Eight cables run from a steered drive unit across a steel tray and up through the steering bearing. Steering tugs at them. One part must hold them, so that no pull reaches the motors' terminals.

Positions are from the steering axis, x along the cables and y across:
- The tray's top is 18 mm below the turntable's flat underside, and the part also keeps that distance.
- The cables lie two high in four lanes: 5 mm cables at y = -10.5 and -4, 8 mm cables at y = 4 and 13.5.
- The turntable has M5 threads at x = -88, y = ±37. The tray has matching holes.
- Along the cables, the room runs from x = -65 to -105.
- Each cable may be pulled with 20 N and must not be cut or crushed.
- We need 60 a year, for dry indoor use.

A solid block between tray and turntable can do both jobs: set the 18 mm distance and press the cables onto the tray.

It is 24 × 88 × 18 mm, with four grooves open toward the tray. Each groove is as wide as its cable and 0.7 mm shallower than its two cables. Tightening the screws squeezes each pair by that 0.7 mm, and the block's own height stops it there, so no cable can be crushed. But sintering is true only to about 0.3 mm, and each cable to about 0.2 mm. Together that is 0.7 mm, so with a squeeze of 0.4 mm on cables of nominal size a pair could lie 0.3 mm loose and not be held at all. Each pair of cables is therefore measured before its block is sintered, and its height put into the program's PAIRS, which hold the nominal 10 and 16 mm. Only the sintering's 0.3 mm is then left, and the squeeze stays between 0.4 and 1 mm, at most about a tenth of the thinner pairs. A new cable of another size needs a new block. Whether this holds 20 N per cable has to be shown by a pull test.

The lanes leave walls of only 1.5 mm between the grooves, up to 15.3 mm deep. Sintered PA12 makes these walls without a mould, which 60 pieces a year would not pay for. Nylon is also kind to the cables' jackets.

Two 5.5 mm holes, 74 apart, let M5 screws pass from the tray into the turntable. They stand outside the lanes, so no cable has to be threaded past a screw.

CAD program (CadQuery, mm):

```python
"""Cable clamp. Its grooves press the eight cables on the tray, so that steering pulls on no terminal.

The origin is the middle of its underside, on the tray's top; from the steering axis that is x = -88, y = 0."""

import cadquery as cq

PASS = {3: 3.4, 4: 4.5, 5: 5.5, 6: 6.6, 8: 9, 10: 11, 12: 13.5}
TABLE_Z = 241
GRIP_SIZE = (24, 88)
GRIP_PITCH = 74
GRIP_SQUEEZE = 0.7  # 0.4 is left when a groove is sintered 0.3 too deep
TRAY_Z = 220
TRAY_T = 3
TRAY_TOP = TRAY_Z + TRAY_T
LANES = (5, 45.5), (5, 52), (8, 60), (8, 69.5)  # the cables lie two high: each lane's cable diameter, and its y on the tray plus TRAY_SHIFT
TRAY_SHIFT = 56
PAIRS = 10, 10, 16, 16  # the height of each lane's two cables: nominal here, to be measured for each block


height = TABLE_Z - TRAY_TOP
p = cq.Workplane("XY").box(*GRIP_SIZE, height, centered=(True, True, False)).edges("|Z").fillet(3)
for (d, r), pair in zip(LANES, PAIRS):
    groove = (
        cq.Workplane("YZ")
        .center(r - TRAY_SHIFT, 0)
        .slot2D(2 * (pair - GRIP_SQUEEZE), d, 90)
        .extrude(GRIP_SIZE[0], both=True)
    )
    p = p.cut(groove)
p = (
    p.faces(">Z")
    .workplane(origin=(0, 0, height))
    .pushPoints([(0, -GRIP_PITCH / 2), (0, GRIP_PITCH / 2)])
    .hole(PASS[5])
)

result = p
```
